- Carries, cools and earths about 9 kg of controls; 60 yearly, dry cabinet.
- x from the middle, heights from the floor.
- Frame rails, 515 apart: M4 at x ±60, ±315; heights 123, 662.
- Units take two M4, upper right and lower left: 6 outside their width, 12 inside their height.
- Height 545: 34×110 at ±260, ±320, ±380; 64×110 at ±186; 260×110 at 0.
- Height 358: 50×80 at 90; mounting rail, M4 at −406, 42; board, M3 on 100×70 about 190; unions, M3 at 270, 310, 350, 390.
- Height 178: 215×96 at −330; 50×96 at −170; 159×96 at −40; 50×80 at 100; 150×80 at 240; 24×80 at 354, 402.
- Ducts, M4: ±290 at 270, 446, 644; ±440 at 337, 577.
- Earth, M4: −260 at 304.

Cooling wants a metal that conducts heat well, and earthing wants it bare, so this is uncoated 5052 aluminium, laser-cut and then drilled and tapped.

It is 5 mm thick. An M4 thread then has seven turns, and units can be screwed on from the front without nuts behind. In 2 mm sheet the 47 M4 points would have under three turns each.

The plate measures 940 x 555 mm. Its height covers the 515 mm opening and laps each frame rail by 20 mm, where eight 4.5 mm holes take the mounting screws. Its width reaches 30 mm past the centres of the outer ducts. The whole set can be built and wired on a bench, then hung in the cabinet as one unit.

CAD program (build123d, mm):

```python
"""Electrical plate."""

import itertools
from collections import namedtuple
from build123d import *

UP = (0, 0, 1)
RIGHT = (1, 0, 0)
BACK = (0, 1, 0)
SIDES = {-1: "left", 1: "right"}
CLEAR = {3: 3.4, 4: 4.5, 5: 5.5, 6: 6.6, 8: 9}
FRAME_Z = (95, 690)
TUBE = 40
INNER_Z = (FRAME_Z[0] + TUBE, FRAME_Z[1] - TUBE)
WALL_X = (60, 315, 570)
WALL_IN = 8
PANEL_LAP = 20
PLATE_HALF = 470
PLATE_T = 5
RISER_X = 440
DUCT_Y = (270, 446, 644)
ROW_Y, DIN_X, DIN_L = (178, 358, 545), -182, 460  # each row leaves 25 between its plugs and the ducts
UNION_X = (270, 310, 350, 390)
BOARD_AT = (190, ROW_Y[1])
BOARD_HOLES = (100, 70)
Unit = namedtuple("Unit", "size row xs")
UNITS = {
    "Stepper drive": Unit((34, 110, 75), 2, (-380, -320, -260, 260, 320, 380)),
    "Screwdriver supply": Unit((64, 110, 46), 2, (-186, 186)),
    "Motion controller": Unit((260, 110, 46), 2, (0,)),
    "Mains filter": Unit((50, 80, 36), 1, (90,)),
    "Drive supply": Unit((215, 96, 50), 0, (-330,)),
    "Braking clamp": Unit((50, 96, 44), 0, (-170,)),
    "Logic supply": Unit((159, 96, 36), 0, (-40,)),
    "Dump valve": Unit((50, 80, 50), 0, (100,)),
    "Valve manifold": Unit((150, 80, 50), 0, (240,)),
    "Vacuum ejector": Unit((24, 80, 50), 0, (354, 402)),
}
DIN_UNITS = {
    "Breaker": Unit((36, 82, 70), 1, (-380,)),
    "Terminal block": Unit((90, 56, 48), 1, (-310,)),
    "Contactor": Unit((45, 78, 85), 1, (-230, -180)),
    "Safety relay": Unit((45, 100, 110), 1, (-130,)),
    "Drive fuses": Unit((60, 72, 56), 1, (-70,)),
    "Logic fuses": Unit((60, 72, 56), 1, (0,)),
}


def pair(v, about=0):
    return about - v, about + v


def grid(xs, ys, zs):
    """Every point from the given coordinates; a single number stands for a list of one."""
    return list(itertools.product(*[v if hasattr(v, "__iter__") else [v] for v in (xs, ys, zs)]))


def mid(span):
    return (span[0] + span[-1]) / 2


def shifted(points, x=0, y=0, z=0):
    return [(a + x, b + y, c + z) for a, b, c in points]


def moved(place, points):
    return [tuple((place * Pos(*p)).position) for p in points]


def facing(at, out):
    return Location(Plane(origin=at, x_dir=BACK if abs(Vector(out).X) > 0.9 else RIGHT, z_dir=out))


def holes(points, out, d, depth):
    with Locations(*[facing(p, out) for p in points]):
        Cylinder(d / 2, depth, align=(Align.CENTER, Align.CENTER, Align.MAX), mode=Mode.SUBTRACT)


def outline(plane, points, radius=0):
    """A polygon on a plane; a third number at a corner rounds it."""
    flat = [p[:2] for p in points]
    turn = sum(a[0] * b[1] - a[1] * b[0] for a, b in zip(flat, flat[1:] + flat[:1]))
    with BuildSketch(plane) as shape:
        Polygon(*(flat if turn > 0 else flat[::-1]), align=None)
        if radius:
            fillet(shape.vertices(), radius)
        for u, v, r in (p for p in points if len(p) == 3):
            fillet(shape.vertices().sort_by_distance((u, v, 0))[0], r)
    return shape.sketch


def slab(x, y, z, radius, mode=Mode.ADD):
    """A block with rounded upright edges."""
    extrude(outline(Plane.XY.offset(z[0]), [(x[0], y[0]), (x[1], y[0]), (x[1], y[1]), (x[0], y[1])], radius), z[1] - z[0], mode=mode)


def unit_screws(name, z):
    w, h, _ = UNITS[name].size
    return [(way * (w / 2 + 6), way * (h / 2 - 12), z) for way in SIDES]


def unit_places(name):
    unit = (UNITS | DIN_UNITS)[name]
    return grid(unit.xs, ROW_Y[unit.row], 0)


def plate_screws(z):
    return grid([x for v in WALL_X[:2] for x in pair(v)], (INNER_Z[0] - TUBE / 2 + WALL_IN, INNER_Z[1] + TUBE / 2 - WALL_IN), z)


def duct_places():
    along = [("Cable duct", Pos(0, y, 0)) for y in DUCT_Y]
    return along + [("Riser duct", Pos(side * RISER_X, mid(DUCT_Y), 0) * Rot(0, 0, 90)) for side in SIDES]


def duct_screws(name, z):
    return grid(pair(290 if name == "Cable duct" else 120), 0, z)


def din_screws(z):
    return grid(pair(DIN_L / 2 - 6), 0, z)


def board_screws(z):
    return grid(pair(BOARD_HOLES[0] / 2), pair(BOARD_HOLES[1] / 2), z)


def earth_point(z):
    return -260, DUCT_Y[0] + 34, z


threads = [p for name in UNITS for x, y, _ in unit_places(name) for p in shifted(unit_screws(name, 0), x, y)]
threads += [p for name, place in duct_places() for p in moved(place, duct_screws(name, 0))]
with BuildPart() as plate:
    slab(pair(PLATE_HALF), (INNER_Z[0] - PANEL_LAP, INNER_Z[1] + PANEL_LAP), (-PLATE_T, 0), 5)
    holes(plate_screws(0), UP, CLEAR[4], PLATE_T)
    holes([*threads, *shifted(din_screws(0), DIN_X, ROW_Y[1]), earth_point(0)], UP, 4, PLATE_T)
    holes(shifted(board_screws(0), *BOARD_AT) + grid(UNION_X, ROW_Y[1], 0), UP, 3, PLATE_T)

result = plate.part
```
